Two of a toy quadcopter's four rotors turn clockwise, seen from above, and need this propeller: 200,000 a year. It pushes on by hand and must come off without tools. The motor's 1.0 mm shaft stands 5.5 mm out of the can's front face, our datum. Catches around the shaft, from 3.4 mm radius outward, reach 1.6 mm forward. The surrounding ring opens to 28.3 mm radius at 2.5 mm forward, and its outer edge, at 29.2 mm, must meet a wall before a blade does. Each propeller has to lift 17 g in the hover and 28 g at full throttle, where the motor gives 1.45 mN m at about 26,700 rpm. A blocked motor gives 2.9 mN m for a moment. Blades will hit grass, furniture and water.

Blades that hit things should bend before they break, so this is PP, injection moulded in one piece. Two blades span 51 mm, and their tips stay 3.7 mm inside the ring's outer edge.

The blade angle falls from 28° at the hub to 11° at the tip, as the speed rises outward. The chord is widest, 9.3 mm, at 15 to 19 mm radius. Blades are 0.9 mm thick in the middle and 0.6 mm at the edges. A blade of about 0.12 g, centred near 15 mm, pulls with 14 N at 26,700 rpm, or about 6 MPa where it meets the hub.

The 0.97 mm bore grips the 1.0 mm shaft by press fit alone, so the propeller pulls off. At 2.9 mN m the grip must hold 5.8 N at the shaft's surface, which a test should confirm. The bore is 3.8 mm deep and closed, so the shaft's end sets the hub 1.7 mm ahead of the can.

The part in CadQuery (millimetres):

```python
"""Propeller A. Turns clockwise, seen from above. z = 0 lies under its hub, 1.7 ahead of the can's front face."""

import math
import cadquery as cq

DRAFT = 1
SHAFT_L = 5.5
MOTOR_Z = 2  # front face of the can, measured from a plane 2 behind it, as is PROP_Z, the hub's underside
PROP_Z, HUB_D, HUB_H, HUB_BORE = 3.7, 4.2, 5.0, 0.97
BLADE_Z, BLADE_T, BLADE_EDGE, BLADE_CAMBER = 2.4, 0.9, 0.6, 0.04
BLADE = [(1.2, 2.6, 28), (3.5, 4.0, 28), (7, 6.3, 26), (11, 8.2, 22), (15, 9.3, 18), (19, 9.3, 15),
         (22, 8.3, 13), (24, 6.5, 12), (25, 4.5, 11), (25.5, 2.2, 11)]  # radius, chord, angle


def lean(height, angle=DRAFT):
    return height * math.tan(math.radians(angle))


def blade_section(radius, chord, angle, hand):
    """A cambered section; the leading edge is the high one."""
    y, z = hand * chord / 2 * math.cos(math.radians(angle)), chord / 2 * math.sin(math.radians(angle))
    edge, mid, thick = BLADE_EDGE / 2, BLADE_CAMBER * chord, BLADE_T / 2 / math.cos(math.radians(angle))
    return (
        cq.Workplane("YZ", origin=(radius, 0, BLADE_Z))
        .moveTo(y, z + edge)
        .threePointArc((0, mid + thick), (-y, -z + edge))
        .lineTo(-y, -z - edge)
        .threePointArc((0, mid - thick), (y, z - edge))
        .close()
        .val()
    )


hand = -1

# hub with its spinner, a dome that is level at the tip
dome_r, dome_h = HUB_D / 2 - lean(1), HUB_H - BLADE_Z - 1
sphere_r = (dome_r**2 + dome_h**2) / (2 * dome_h)
half = math.atan2(dome_h, dome_r)  # half the angle that the dome's arc spans
prop = (
    cq.Workplane("XZ")
    .lineTo(HUB_D / 2 - lean(BLADE_Z), 0)
    .lineTo(HUB_D / 2, BLADE_Z)
    .lineTo(dome_r, BLADE_Z + 1)
    .threePointArc((sphere_r * math.sin(half), HUB_H - sphere_r * (1 - math.cos(half))), (0, HUB_H))
    .close()
    .revolve(360, (0, 0, 0), (0, 1, 0))
)

blade = cq.Workplane(obj=cq.Solid.makeLoft([blade_section(*row, hand) for row in BLADE]))
prop = prop.union(blade).union(blade.rotate((0, 0, 0), (0, 0, 1), 180))

bore = cq.Workplane("XY").circle(HUB_BORE / 2).extrude(MOTOR_Z + SHAFT_L - PROP_Z)
prop = prop.cut(bore)  # press fit on the 1 mm shaft
lead_in = cq.Solid.makeCone(HUB_BORE / 2 + 0.3, HUB_BORE / 2 + 0.3 - lean(0.35, 45), 0.35)
prop = prop.cut(cq.Workplane(obj=lead_in))

result = prop
```
